Close the open side of a gear housing in a robot arm's shoulder, and carry two shafts there. Take z outward from the housing's middle and y down from the shoulder axis. The opening is 17.3 mm wide, from y = −8.85 to a floor at 15.2, with its top corners cut by 5.2 mm. Round it the face is recessed to z = 8.4, 20 mm wide, from y = −10 to 16.8; the finished face is at z = 10, with top corners cut by 5.5 mm. The arm's cheek passes at z = 10.5.

An 11 mm hub turns on the axis with up to 25 N on it. A 2 mm dowel at y = 10.55 ends at z = 9. The gears reach z = 6.2. A 2 mm setting rod enters from outside, 5.4 mm to the right (seen from outside) at y = 7.7. The housing is printed upright and splits if wedged up and down. 50 a year.

The cover is a plug with a face plate. The plate is 1.6 mm thick and fills the recess. The plug goes 2 mm further in, to z = 6.4, and stands on the opening's floor, so the bearing's height doesn't depend on a press.

It stays 0.1 mm clear of the side walls. Only four small ribs at mid-height touch them, 0.1 mm over size in all. They push sideways, where the walls can give, and not up and down between the housing's layers. The passing cheek, 0.5 mm away, keeps the cover from working out.

The hub runs in an 11.3 mm bore, 3.6 mm long with a lead-in of 0.5 mm: 25 / (11 × 3.1) = 0.7 MPa, which suits greased PLA. The dowel has a blind seat 2.2 mm across, and another blind hole 2.4 mm deep takes the setting rod. Printed solid with the outer face down, both bearings come out round.

CAD program (CadQuery, mm):

```python
"""Gear cover. The tongue is the gear housing, and the fork is the arm's end, whose cheek passes the cover."""

import cadquery as cq

LAYER = 0.2
RUN = 0.3  # running clearance of a journal, on its diameter
SLIP = 0.2
PRESS = 0.1  # interference, in all, of the ribs that hold the cover in its opening
FINE_RIB_R = 0.4  # crush ribs
ROOF_SAG = 0.4  # room for the bridge over a hole that is printed lying
LEAD_IN, EDGE_BREAK = 0.5, 0.3
BEAM = 20
EDGE_CHAMFER = 1.6
TONGUE_END, TONGUE_CHAMFER = 10, 5.5
ZERO_HOLE_D, ZERO_HOLE_X, ZERO_HOLE_Z, ZERO_HOLE_DEPTH = 2.2, -7.7, 5.4, 2.4  # in the upright arm's axes, with x up: a 2 mm rod through the arm's cheek and into the gear cover sets the shoulder's zero
WHEEL_TIP_D = 16.7
TRAIN_CENTRES = 10.55  # drawn close, since the load parts the gears by their journals' play
ROOM_R, ROOM_FLOOR, ROOM_CHAMFER = WHEEL_TIP_D / 2 + RUN, 15.2, 5.2  # the tongue's hollow, whose roof rises at 45 degrees
GEAR_COVER_T = 3.6
ROOM_TO = BEAM / 2 - GEAR_COVER_T
GEAR_COVER_SEAM, GEAR_COVER_FOOT = BEAM / 2 - EDGE_CHAMFER, ROOM_FLOOR + 1.4  # the cover's seam runs along the tongue's far edges
GEAR_COVER_RIB_Y, GEAR_COVER_RIB_PITCH = 5, 5  # two crush ribs on each side of its plug, about halfway up the hollow's walls
COUNTERSHAFT_D, COUNTERSHAFT_L = 2, 18  # dowel pin, ISO 2338
COUNTERSHAFT_BORE_R = (COUNTERSHAFT_D + SLIP) / 2  # it is pushed in, and lies shut in between two blind seats
HUB_D = 11  # the output gear's hub, which turns in the cover

# the tongue's far face: pressed into the hollow and kept there by the fork, it carries the output gear and the countershaft's far end
cover = (
    cq.Workplane("XY", origin=(0, -TONGUE_END, GEAR_COVER_SEAM))
    .box(BEAM, GEAR_COVER_FOOT + TONGUE_END, EDGE_CHAMFER, centered=(True, False, False))
    .edges("|Z")
    .edges("<Y")
    .chamfer(TONGUE_CHAMFER)
)

# the tongue's edges, which leave the bed at 45 degrees
edges = (
    cq.Workplane("XZ")
    .pushPoints([(side * BEAM / 2, BEAM / 2) for side in (-1, 1)])
    .polygon(4, 2 * (EDGE_CHAMFER - LEAD_IN))
    .extrude(BEAM, both=True)
)
cover = cover.cut(edges)

# the plug stands on the hollow's floor, and stays clear of its walls and of the bridge in its roof
roof_gap = ROOF_SAG - SLIP / 2
half_room = [
    (ROOM_R - ROOM_CHAMFER + roof_gap, roof_gap - ROOM_R - LAYER),
    (ROOM_R, ROOM_CHAMFER - ROOM_R - LAYER),
    (ROOM_R, ROOM_FLOOR + SLIP / 2),
]
plug = (
    cq.Workplane("XY", origin=(0, 0, ROOM_TO))
    .polyline(half_room + [(-x, y) for x, y in reversed(half_room)])
    .close()
    .offset2D(-SLIP / 2, "intersection")
    .extrude(GEAR_COVER_SEAM - ROOM_TO)
)
cover = (
    cover.union(plug)
    .faces(">Z")
    .workplane(origin=(0, 0, 0))
    .hole(HUB_D + RUN)
    .faces("<Z")
    .edges()
    .chamfer(LEAD_IN)
)

# only the ribs press, where the side walls give, so that the tongue doesn't split between its layers
ribs = (
    cq.Workplane("XY", origin=(0, GEAR_COVER_RIB_Y, ROOM_TO + LEAD_IN))
    .rarray(2 * (ROOM_R - FINE_RIB_R) + PRESS, GEAR_COVER_RIB_PITCH, 2, 2)
    .circle(FINE_RIB_R)
    .extrude(GEAR_COVER_SEAM - ROOM_TO - LEAD_IN)
)
cover = (
    cover.union(ribs)
    .faces("<Z")
    .workplane(origin=(0, TRAIN_CENTRES, 0))
    .cskHole(2 * COUNTERSHAFT_BORE_R, 2 * (COUNTERSHAFT_BORE_R + EDGE_BREAK), 90, depth=(COUNTERSHAFT_L + SLIP) / 2 - ROOM_TO)
    .faces(">Z")
    .workplane(origin=(-ZERO_HOLE_Z, -ZERO_HOLE_X, 0))
    .hole(ZERO_HOLE_D, ZERO_HOLE_DEPTH)
)

result = cover
```
